Needed: the insulating handle of a 125 A breaker, which caps a steel lever and shuts the slot it moves in.

Measured from the lever's pivot, handle upright, y along the slot, z outward:

- Lever: a flat steel web, 2 mm thick, outer face z = 26, y = -6 to 10, 30.6 wide, with a 4 mm hole at y = 0.
- Two springs hook over the web at x = ±7.2, y = 1.4 to 6.6. Their loops stand up to 2 mm above it.
- Cover: slot 15 wide, y = -17.2 to 15.8, top edge z = 34. Inside, it is hollowed to a radius of 30.8 over a width of 18.4, which keeps the handle from lifting.
- Swing: 18° each way, and 2.3° more toward -y.
- No opening wider than 2.5 mm at any position.
- At least 12 mm to grip above the slot. A door shuts at z = 65.
- 100 N on the grip's tip, along the slot.
- 2,000 a year, indoors.

The handle must insulate near arcs and stay stiff, so it is compression moulded in BMC.

It sits astride the lever's web. Lips reach 1.5 mm down both edges, and a 3.8 mm peg enters the hole. The cover holds it down, so it needs no screw. Two pockets clear the springs' loops.

A curved shroud, radius 28 to 30.5 mm and 49.5° to each side, travels under the slot with 0.3 mm of play. At ON it leaves a slit of about 1.5 mm at the far end, within the 2.5 mm allowed.

The grip is 14 x 9 mm and reaches a radius of 50 mm. Leaning 18°, it still stands 13.6 mm above the slot. With 100 N at its tip, the root sees 100 x 19.5 = 1,950 N·mm. Over a section modulus of 194 mm³ that is 10 MPa, low for BMC. The shroud's sides lean 3° so that it leaves the mould.

The model, in OpenSCAD:

```openscad
// Main handle. Upright, about the lever's pivot. It sits astride the lever's web, on a peg; the cover keeps it there.

$fn = 96;
eps = 0.01;

DRAFT = 0.5;
SHUT_OFF = 3;
SIDES = [-1, 1];

MAIN_GRIP_W = 14;
MAIN_GRIP_T = 9;
MAIN_GRIP_R = 50;
MAIN_SHROUD_W = 18.2;
MAIN_SHROUD_ARC = 49.5;
PLATE_T = 2;
LEVER_R = 24;
LEVER_WEB = [-6, 10];
MAIN_SHROUD_R = 30.5;
MAIN_SPRING_X = 7.2;
HANDLE_PEG = 3.8;
HOOK_LEAD = 4;  // the springs hang so far toward ON, as closing takes more force than opening

seat = LEVER_R + PLATE_T;
under = MAIN_SHROUD_R - 2.5;
back = LEVER_WEB[0];
front = LEVER_WEB[1];

// Part of a ring, astride the y axis.
module arch(inner, outer, half_angle) {
    intersection() {
        difference() {
            circle(outer, $fn = 360);
            circle(inner, $fn = 360);
        }
        polygon(concat([[0, 0]], [for (k = [-1, 0, 1])
            2 * outer * [cos(90 + k * half_angle), sin(90 + k * half_angle)]]));
    }
}

// A block between two heights, true to size at the start and narrowing toward the end.
module drafted(wide, long, start, end, draft = DRAFT, r = 0) {
    h = end - start;
    inset = h * tan(draft);
    translate([0, 0, start])
        if (r > 0)
            hull()
                for (x = [-1, 1], y = [-1, 1])
                    translate([x * (wide / 2 - r), y * (long / 2 - r), 0])
                        cylinder(h = h, r1 = r, r2 = r - inset);
        else
            linear_extrude(height = h, scale = [1 - 2 * inset / wide, 1 - 2 * inset / long])
                square([wide, long], center = true);
}

module shroud_sides() {
    drafted(MAIN_SHROUD_W, 2 * MAIN_SHROUD_R, 15, MAIN_SHROUD_R + 1, SHUT_OFF);
}

module hook_pockets() {
    intersection() {
        for (i = SIDES)
            translate([i * (MAIN_SPRING_X + 0.9), HOOK_LEAD, 0])
                drafted(10, 8.4, seat - eps, seat + 2.2, 3, r = 1);
        rotate([0, 90, 0])
            cylinder(h = 2 * MAIN_SHROUD_W, r = MAIN_SHROUD_R - 1.8, center = true, $fn = 360);
    }
}

// One view of the grip, with its top corners rounded; the lower ones lie within the shroud.
module grip_profile(width, r = 1) {
    start = under + 0.5;
    inset = (MAIN_GRIP_R - start) * tan(DRAFT);
    offset(r = r) offset(delta = -r)
        polygon([
            [-width / 2, start], [width / 2, start],
            [width / 2 - inset, MAIN_GRIP_R], [-width / 2 + inset, MAIN_GRIP_R]
        ]);
}

module grip() {
    intersection() {
        rotate([90, 0, 0])
            linear_extrude(height = 2 * MAIN_GRIP_T, center = true)
                grip_profile(MAIN_GRIP_W + 0.2);
        rotate([90, 0, 90])
            linear_extrude(height = 2 * MAIN_GRIP_W, center = true)
                grip_profile(MAIN_GRIP_T + 0.1);
    }
}

module shroud() {
    intersection() {
        rotate([90, 0, 90])
            linear_extrude(height = 2 * MAIN_SHROUD_W, center = true) {
                arch(under, MAIN_SHROUD_R, MAIN_SHROUD_ARC);
                polygon([
                    [back - 2.5, seat - 1.5], [front + 2.5, seat - 1.5],
                    [front + 2.8, seat], [0, under + 1], [back - 3, under]
                ]);
            }
        shroud_sides();
    }
}

module handle() {
    difference() {
        shroud();
        translate([0, (back + front) / 2, 0])
            drafted(2 * MAIN_SHROUD_W, front - back + 0.2, seat - 4, seat);
        hook_pockets();
    }
    // peg
    translate([0, 0, LEVER_R])
        cylinder(h = PLATE_T + eps, r1 = HANDLE_PEG / 2 - PLATE_T * tan(1), r2 = HANDLE_PEG / 2);
    grip();
}

handle();
```
